- Job: the fixed foot of a small camera pan-tilt mount. It holds the horn on which everything above turns.
- Datum: pan axis and panel face; x across, y to the rear, z up.
- Panel: four M2 screws from above at x ±13, y −11 and 19. Room on the panel: 42 x 37 mm.
- Cross horn: flat face down at z 3. Arms are 4.2 wide and 1.5 thick, 20 long overall on x and 16.6 on y, with round ends. The hub is 7 across and rises to z 7.7.
- Horn screws, from below: 1.4 x 3.5 with heads 2.7 across and 1.1 high, at x ±8.5 and y ±6.5. No head may touch the panel.
- An M2 centre screw, head 4 mm, is also driven from below.
- Above: a servo's gear tower sweeps a 17.5 mm circle down to z 8.2. Its case turns at z 11.7.
- Loads: 0.18 N·m about the axis, both ways; 0.7 N·m tipping at the horn.
- Dry use, 100,000 a year.

The horn must not turn under 0.18 N·m, and its small screws should not carry that. Ribs 1 mm thick and 2 mm high form a cross-shaped pocket with 0.1 mm play a side. They run out into a ring that braces their ends. The ring is 23.5 mm across and stands 7 mm high. It surrounds the gear tower and stops 1.7 mm below the turning case.

Tipping pulls 700 / (6.5 + 8.3) = about 47 N on one horn screw. Under its head the 1.6 mm skin sees 47 / (π x 2.7 x 1.6) = 3.5 MPa in shear.

The underside is hollow by 1.4 mm, so the 1.1 mm heads stay off the panel. A rim and four 6.6 mm bosses carry the plate there. The panel screws sit in counterbores 4.2 mm wide, and a 6 mm hole lets the centre screw through.

It is moulded in PA6 along the pan axis. Every feature opens up or down, so a two-plate mould does it without slides.

The part in FreeCAD (millimetres):

```python
"""Base."""

import math
import FreeCAD as App
import Part
from FreeCAD import Vector

DRAFT = 1
EDGE_R, ROOT_R = 0.4, 0.5
LEAD_IN = 0.3
HORN_HOLE_FIRST = 4.5
HORN_HOLE_PITCH = 2
CROSS_W = 4.2
HORN_PLAY = 0.1  # a side, in its pocket
HORN_HOLES = [HORN_HOLE_FIRST + k * HORN_HOLE_PITCH for k in range(5)]
CROSS_SCREWS = [(HORN_HOLES[2], 0), (0, HORN_HOLES[1]), (-HORN_HOLES[2], 0), (0, -HORN_HOLES[1])]
HORN_SCREW_CLEAR = 1.6
BASE_W, BASE_L, BASE_T, BASE_R, BASE_DRAFT = 33, 37, 3, 2.5, 3
BASE_MID = 4
BASE_HOLES, BASE_HOLE_D, BASE_CBORE_D, BASE_CBORE = (26, 30), 2.4, 4.2, 1.5
BASE_SKIN, BASE_RIM, BASE_BOSS_D = 1.6, 1.6, 6.6
RING_D, RING_H, RING_WALL = 23.5, 7, 1.2
RIB_T, RIB_H, RIB_BEND_R = 1, 2, 2
ACCESS_D = 6

QUADRANTS = [(1, 1), (-1, 1), (-1, -1), (1, -1)]
Z_AXIS = Vector(0, 0, 1)


def lean_of(depth, angle=DRAFT):
    """How far a drafted wall leans over that depth."""
    return depth * math.tan(math.radians(angle))


def plate_outline(z, inset):
    """The plate's rounded rectangle at height z, drawn in by inset."""
    x, y = BASE_W / 2 - BASE_R, BASE_L / 2 - BASE_R
    arcs = [
        Part.makeCircle(BASE_R - inset, Vector(a * x, BASE_MID + b * y, z), Z_AXIS, 90 * k, 90 * (k + 1))
        for k, (a, b) in enumerate(QUADRANTS)
    ]
    edges = []
    for k, arc in enumerate(arcs):
        start = arcs[k - 1].valueAt(arcs[k - 1].LastParameter)
        edges += [Part.makeLine(start, arc.valueAt(arc.FirstParameter)), arc]
    return Part.Wire(edges)


def room_outline(z, inset):
    """The hollow's outline at height z, round the corner bosses, drawn in by inset."""
    x = BASE_W / 2 - BASE_RIM - inset
    y = BASE_L / 2 - BASE_RIM - inset
    r = 2 * EDGE_R - inset
    boss_r = BASE_BOSS_D / 2 + inset
    reach = boss_r + r
    boss = Vector(BASE_HOLES[0] / 2, BASE_HOLES[1] / 2, 0)
    # Centres of the two corner roundings beside a boss
    c1 = Vector(x - r, boss.y - math.sqrt(reach**2 - (x - r - boss.x) ** 2), 0)
    c2 = Vector(boss.x - math.sqrt(reach**2 - (y - r - boss.y) ** 2), y - r, 0)
    u1, u2 = (c1 - boss) * (1 / reach), (c2 - boss) * (1 / reach)
    m1, m2, m = Vector(1, 0, 0) - u1, Vector(0, 1, 0) - u2, u1 + u2
    quarter = [
        Vector(x, c1.y, 0),
        c1 + m1 * (r / m1.Length),
        boss + u1 * boss_r,
        boss + m * (boss_r / m.Length),
        boss + u2 * boss_r,
        c2 + m2 * (r / m2.Length),
        Vector(c2.x, y, 0),
    ]
    corners = []
    for a, b in QUADRANTS:
        points = [Vector(a * p.x, BASE_MID + b * p.y, z) for p in quarter]
        if a * b < 0:
            points.reverse()
        corners.append(points)
    edges = []
    for k, points in enumerate(corners):
        edges.append(Part.makeLine(corners[k - 1][-1], points[0]))
        for i in (0, 2, 4):
            edges.append(Part.Arc(points[i], points[i + 1], points[i + 2]).toShape())
    return Part.Wire(edges)


hollow = BASE_T - BASE_SKIN
ring_r, ring_top = RING_D / 2, BASE_T + RING_H
pocket_w = CROSS_W + 2 * HORN_PLAY
holes = [(a * BASE_HOLES[0] / 2, BASE_MID + b * BASE_HOLES[1] / 2) for a in (-1, 1) for b in (-1, 1)]

# The walls of the horn's pocket
near, far = pocket_w / 2, pocket_w / 2 + RIB_T
bend = near + RIB_BEND_R
rib_top = BASE_T + RIB_H
rib_lean = lean_of(RIB_H, 2 * DRAFT)
chamfer_drop = LEAD_IN * math.cos(math.radians(2 * DRAFT))
chamfer_lean = lean_of(RIB_H - chamfer_drop, 2 * DRAFT)
section = Part.Face(Part.makePolygon([
    Vector(bend, near, BASE_T),
    Vector(bend, far, BASE_T),
    Vector(bend, far - chamfer_lean, rib_top - chamfer_drop),
    Vector(bend, far - rib_lean - LEAD_IN, rib_top),
    Vector(bend, near + rib_lean + LEAD_IN, rib_top),
    Vector(bend, near + chamfer_lean, rib_top - chamfer_drop),
    Vector(bend, near, BASE_T),
]))
leg = section.extrude(Vector(ring_r - RING_WALL - bend, 0, 0))  # ends inside the ring's wall
elbow = section.revolve(Vector(bend, bend, 0), Vector(0, 0, -1), 90)
other_leg = leg.mirror(Vector(0, 0, 0), Vector(1, -1, 0))
rib = leg.multiFuse([elbow, other_leg]).removeSplitter()
ribs = [rib.rotated(Vector(0, 0, 0), Z_AXIS, 90 * k) for k in range(4)]

base = Part.makeLoft([plate_outline(0, 0), plate_outline(BASE_T, lean_of(BASE_T, BASE_DRAFT))], True, True)
base = base.makeFillet(1.5 * EDGE_R, [e for e in base.Edges if e.CenterOfMass.z > BASE_T - 0.01])

# Hollow underside, with a rim and four corner bosses
room = Part.makeLoft([room_outline(0, 0), room_outline(hollow, lean_of(hollow, 2 * DRAFT))], True, True)
room = room.makeFillet(ROOT_R, [e for e in room.Edges if e.CenterOfMass.z > hollow - 0.01])
base = base.cut(room)

# Ring round the pan servo's gear tower
foot = Vector(0, 0, BASE_T)
ring = Part.makeCone(ring_r, ring_r - lean_of(RING_H), RING_H, foot)
ring = ring.cut(Part.makeCone(ring_r - RING_WALL, ring_r - RING_WALL + lean_of(RING_H), RING_H, foot))
ring = ring.makeFillet(LEAD_IN, [e for e in ring.Edges if e.CenterOfMass.z > ring_top - 0.01])
base = base.fuse(ring).removeSplitter()
ring_roots = [
    e for e in base.Edges
    if isinstance(e.Curve, Part.Circle) and abs(e.CenterOfMass.z - BASE_T) < 0.01 and e.Length > RING_D
]
base = base.makeFillet(ROOT_R, ring_roots)
base = base.multiFuse(ribs).removeSplitter()

# Mounting holes, 30 x 26, for M2 screws
cutters = []
for x, y in holes:
    cutters.append(Part.makeCone(
        BASE_CBORE_D / 2 - lean_of(BASE_CBORE), BASE_CBORE_D / 2, BASE_CBORE, Vector(x, y, BASE_T - BASE_CBORE)
    ))
    cutters.append(Part.makeCylinder(BASE_HOLE_D / 2, BASE_T, Vector(x, y, 0)))
for x, y in CROSS_SCREWS:
    cutters.append(Part.makeCylinder(HORN_SCREW_CLEAR / 2, BASE_T, Vector(x, y, 0)))
cutters.append(Part.makeCylinder(ACCESS_D / 2, BASE_T))
for cutter in cutters:
    base = base.cut(cutter)

result = base.removeSplitter()
Part.show(result)
```
